Outer skin of a court robot's body. x from the middle, y to the rear, z above the court.
- Stands on a deck at z = 95; a bowl caps it at z = 393.5, with a step for an outline of 322 x 290, corners 14, centred on y = 5.
- Four posts inside, their outer faces at x = ±159.5: M4 at y = −107 and 117, z = 115, 297, 359.
- Front: ball funnel 88.4 x 228.5 about z = 225, M3 at (±49, 225 ± 62.5); loudspeaker at (−98, 291), M3 on a 45 square; camera bar with 5 mm pegs at (±120, 368), leads entering at both corners there, M4 in the front posts at z = 310 and 324.
- Sides: handles, M4 at y = −26 and 70, z = 348, with a 40 x 126 x 3 backing plate; latches, M3 at y = −63, z = 351.5 and 369.5.
- Rear: removable panel, M4 at x = ±131, z = 125, 245, 365.
- Lifting: 125 N a handle, 49 out from the wall.
- 2,000 a year; low mass.

The outline is a plain prism, so one laser-cut blank of 5052-H32 is rolled round four corners. No tool is needed for its 300 mm height, and every hole is cut in the flat.

The sheet is 1.5 thick. Each handle screw bears only 62/(4 × 1.5) = 10 MPa. The lift's moment of 125 × 49 = 6.1 N m is what would dent thin sheet, and the backing plate spreads that.

The blank stops at x = ±120 on the rear face. This leaves a 240 wide opening to work through, and two returns that carry the panel's press-in nuts.

One camera peg has a round hole of 5.1; the other has a slot 7 long, so the bar's length may stray without straining it. A 20 mm window in each front corner passes the camera leads. Behind the grille's 85 holes of 2 mm sits the loudspeaker.

CAD program (FreeCAD, mm):

```python
"""Shell."""

import math

import FreeCAD as App
import Part
from FreeCAD import Vector

CLEAR = {3: 3.4, 4: 4.5, 5: 5.5}  # ISO 273, medium
CLINCH = {3: (4.2, 6.3, 1.5), 4: (5.4, 7.9, 2)}  # self-clinching nuts: shank, body, height
DECK_Z = 95
BODY_X, BODY_HALF, BODY_Y, BODY_R, SKIN_T = 161, 145, 5, 14, 1.5  # half width, half depth, middle, corner, sheet
FRONT_Y, REAR_Y = BODY_Y - BODY_HALF, BODY_Y + BODY_HALF
SHELL_TOP, SHELL_RETURN = 393.5, 120
POST_Y = 112
POST_SCREWS = (115, 297, 359)
BAR_SCREWS = (310, 324)
BAR_PEGS, BAR_PEG = 120, (5, 3)  # they locate the camera bar in the shell
SPEAKER_AT, SPEAKER_PITCH = (-98, 291), 45
GRILLE = [(0, 1), (5, 6), (10, 12), (14, 18), (18, 24), (22, 24)]  # radius and number of holes
GRILLE_HOLE = 2
HANDLE_Y = 22
HANDLE_Z = 348
HANDLE_SPAN = 96
LATCH_Y, HOOK_Z = -63, 399
LATCH_REACH = 19.5
LATCH_HOLES = (-10, -28)
LINER_Z = 225
LINER_T = 2.2
MOUTH = (84, 223, 33)
LINER_SCREWS = [(x, LINER_Z + z) for x in (-49, 49) for z in (-62.5, 62.5)]
EYE_Z = 368
CAMERA_WAY = (20, 20)  # window in each front corner of the shell
PANEL_SCREWS = (131, (125, 245, 365))
SIDES = (-1, 1)


def outline(arcs):
    """The face within a ring of arcs, joined in order by straight lines."""
    edges = []
    for arc, following in zip(arcs, arcs[1:] + arcs[:1]):
        edges += [arc, Part.makeLine(arc.Vertexes[-1].Point, following.Vertexes[0].Point)]
    return Part.Face(Part.Wire(edges))


def rounded_rectangle(width, height, radius):
    x, y = width / 2 - radius, height / 2 - radius
    corners = [(x, y, 0), (-x, y, 90), (-x, -y, 180), (x, -y, 270)]
    return outline([Part.makeCircle(radius, Vector(cx, cy, 0), Vector(0, 0, 1), a, a + 90) for cx, cy, a in corners])


def slot(length, width):
    x = (length - width) / 2
    return outline([Part.makeCircle(width / 2, Vector(cx, 0, 0), Vector(0, 0, 1), a, a + 180) for cx, a in ((x, -90), (-x, 90))])


def wrap(inset, thickness=SKIN_T):
    """The body's section as a closed band of sheet, its outside inset from the body's."""
    outside, inside = [
        rounded_rectangle(2 * (BODY_X - less), 2 * (BODY_HALF - less), BODY_R - less)
        for less in (inset, inset + thickness)
    ]
    return outside.cut(inside)


def front_opening(face, x, z):
    """A cutter through the front sheet, with the face's x to the right and its y up."""
    upright = face.rotated(Vector(0, 0, 0), Vector(1, 0, 0), 90)
    return upright.translated(Vector(x, FRONT_Y - SKIN_T, z)).extrude(Vector(0, 3 * SKIN_T, 0))


def front_hole(diameter, x, z):
    return Part.makeCylinder(diameter / 2, 3 * SKIN_T, Vector(x, FRONT_Y - SKIN_T, z), Vector(0, 1, 0))


def rear_hole(diameter, x, z):
    return Part.makeCylinder(diameter / 2, 3 * SKIN_T, Vector(x, REAR_Y - 2 * SKIN_T, z), Vector(0, 1, 0))


def side_hole(diameter, y, z):
    """A cutter through both sides."""
    return Part.makeCylinder(diameter / 2, 2 * (BODY_X + SKIN_T), Vector(-BODY_X - SKIN_T, y, z), Vector(1, 0, 0))


def corners_of(size, middle=(0, 0)):
    return [(middle[0] + x * size[0] / 2, middle[1] + y * size[1] / 2) for x in SIDES for y in SIDES]


HANDLE_POSTS = [HANDLE_Y + y * HANDLE_SPAN / 2 for y in SIDES]
LATCH_Z = HOOK_Z - LATCH_REACH
PANEL_HOLES = [(x * PANEL_SCREWS[0], z) for x in SIDES for z in PANEL_SCREWS[1]]

shell = wrap(0).translated(Vector(0, BODY_Y, DECK_Z)).extrude(Vector(0, 0, SHELL_TOP - DECK_Z))

# rear
cuts = [Part.makeBox(2 * SHELL_RETURN, 3 * SKIN_T, 2 * SHELL_TOP, Vector(-SHELL_RETURN, REAR_Y - 2 * SKIN_T, 0))]
cuts += [rear_hole(CLINCH[4][0], x, z) for x, z in PANEL_HOLES]
shell = shell.cut(cuts)

# front
mouth = rounded_rectangle(MOUTH[0] + 2 * LINER_T + 0.6, MOUTH[1] + 2 * LINER_T + 2.6, MOUTH[2] + LINER_T)
cuts = [front_opening(mouth, 0, LINER_Z)]
cuts += [front_hole(CLINCH[3][0], x, z) for x, z in LINER_SCREWS]
cuts += [front_hole(CLEAR[3], x, z) for x, z in corners_of((SPEAKER_PITCH,) * 2, SPEAKER_AT)]
cuts.append(front_hole(BAR_PEG[0] + 0.1, -BAR_PEGS, EYE_Z))
cuts.append(front_opening(slot(BAR_PEG[0] + 2, BAR_PEG[0] + 0.1), BAR_PEGS, EYE_Z))  # a slot, for what the casting's length strays
for radius, count in GRILLE:
    for i in range(count):
        angle = 2 * math.pi * i / count
        cuts.append(front_hole(GRILLE_HOLE, SPEAKER_AT[0] + radius * math.cos(angle), SPEAKER_AT[1] + radius * math.sin(angle)))
shell = shell.cut(cuts)

# sides
screws = [(BODY_Y + y * POST_Y, z) for y in SIDES for z in POST_SCREWS]
screws += [(BODY_Y - POST_Y, z) for z in BAR_SCREWS]
screws += [(y, HANDLE_Z) for y in HANDLE_POSTS]
cuts = [side_hole(CLEAR[4], y, z) for y, z in screws]
cuts += [side_hole(CLEAR[3], LATCH_Y, LATCH_Z + z) for z in LATCH_HOLES]
for x in SIDES:
    corner = Vector(x * BODY_X - CAMERA_WAY[0], FRONT_Y - CAMERA_WAY[0], EYE_Z - CAMERA_WAY[1] / 2)
    cuts.append(Part.makeBox(2 * CAMERA_WAY[0], 2 * CAMERA_WAY[0], CAMERA_WAY[1], corner))
shell = shell.cut(cuts)

result = shell
Part.show(result)
```
